Two depth cameras look out through angled windows in a cart's nose; each needs a holder. Datum: centre of the window on its outer face; x along the face, y up, z outward, in mm.
- Camera 50 x 17 x 14, 26 g, with its back at z = -14, two M3 threads at x = ±17 and a central USB-C socket. The plug is 12.35 x 6.5.
- A plastic window frame is drawn in from behind by M3 screws at x = ±31; its bosses also end at z = -14.
- The holder hangs under a level plate whose underside is at y = -19. The plate ends at z = -3; behind that it is cut away, so the holder can rise past it. M3 screws come down through that plate at x = ±38.5, z = 5.5, and their nuts can't be reached.
- The camera must keep its aim when the cart crosses sills.
- 400 a year.

Camera and window frame both end in the plane z = -14, so one flat leaf can hold the two and keep them aligned. A second leaf at right angles reaches forward under the level plate. That makes an L, laser-cut and folded from 2 mm DC01 and zinc-plated; for a 26 g camera it is ample.

The piece is 88 mm wide, which leaves 5.5 mm outside the centres of the outermost holes. The upright leaf has four 3.4 mm holes in one row, for camera and window frame. Between them a 15 x 9 mm opening passes the USB-C plug with over 1 mm all round.

The foot's 4.2 mm holes take M3 clinch nuts, because nobody can hold a nut there. The foot ends at z = 11, another 5.5 mm past the screws. The holder and the window frame can then be undone without moving the camera on its leaf.

The part in FreeCAD (millimetres):

```python
"""Camera bracket."""

import FreeCAD as App
import Part
from FreeCAD import Vector
from math import sqrt

SKIN = 1.5
BRACKET = 2
CLEAR = {2: 2.4, 3: 3.4, 4: 4.5, 5: 5.5, 6: 6.6}
CLINCH = {3: (4.2, 6.3, 1.5), 4: (5.4, 7.9, 2), 5: (6.4, 8.7, 2), 6: (8.7, 11, 4)}  # self-clinching nuts: hole, body, height
NOSE_Z = 104
FASCIA_Z = 139
CAMERA, CAMERA_PITCH, BEZEL_PITCH = (50, 17, 14), 34, 62
BRACKET_SCREW = (38.5, 5.5)
DOWN = Vector(0, 0, -1)
BEHIND = Vector(0, 1, 0)
BOTH = (1, -1)


def grid(place, dx):
    """Two seats about a place."""
    return [place + Vector(s * dx / 2, 0, 0) for s in BOTH]


def drill(shape, d, depth, seats, way):
    return shape.cut([Part.makeCylinder(d / 2, depth, at, -way) for at in seats])


def rounded(corner, width, length, height, radius):
    block = Part.makeBox(width, length, height, corner)
    return block.makeFillet(radius, [e for e in block.Edges if e.BoundBox.ZLength > height / 2])


def bent(x, top, back, height, reach, thickness):
    """The section of a bent sheet, in y and z. The inside radius is one thickness."""
    inner, outer = thickness, 2 * thickness
    y, z = top + outer, back + outer  # centre of the bend

    def bend(r):
        return Vector(x, y - r / sqrt(2), z - r / sqrt(2))

    a, b = Vector(x, top, height), Vector(x, top, z)
    c, d = Vector(x, y, back), Vector(x, reach, back)
    e, f = Vector(x, reach, back + thickness), Vector(x, y, back + thickness)
    g, h = Vector(x, top + thickness, z), Vector(x, top + thickness, height)
    edges = [
        Part.LineSegment(a, b),
        Part.Arc(b, bend(outer), c),
        Part.LineSegment(c, d),
        Part.LineSegment(d, e),
        Part.LineSegment(e, f),
        Part.Arc(f, bend(inner), g),
        Part.LineSegment(g, h),
        Part.LineSegment(h, a),
    ]
    return Part.Face(Part.Wire([edge.toShape() for edge in edges]))


CAMERA_Z = (NOSE_Z + FASCIA_Z) / 2
CAMERA_BACK = Vector(0, 0, -CAMERA[2] - BRACKET)
CAMERA_SCREWS, BEZEL_SCREWS = (grid(CAMERA_BACK, pitch) for pitch in (CAMERA_PITCH, BEZEL_PITCH))
BRACKET_SCREWS = grid(Vector(0, NOSE_Z - CAMERA_Z, BRACKET_SCREW[1]), 2 * BRACKET_SCREW[0])

top, back = NOSE_Z - SKIN - CAMERA_Z, -CAMERA[2] - BRACKET
half = BRACKET_SCREW[0] + 5.5
bracket = bent(-half, top - BRACKET, back, 11, 10, BRACKET).extrude(Vector(2 * half, 0, 0))
bracket = drill(bracket, CLEAR[3], BRACKET, CAMERA_SCREWS + BEZEL_SCREWS, DOWN)
bracket = bracket.cut(rounded(Vector(-15 / 2, -9 / 2, back), 15, 9, BRACKET, 2))  # passes a USB-C plug, 12.35 x 6.5
bracket = drill(bracket, CLINCH[3][0], SKIN + BRACKET, BRACKET_SCREWS, BEHIND)

result = bracket
Part.show(result)
```
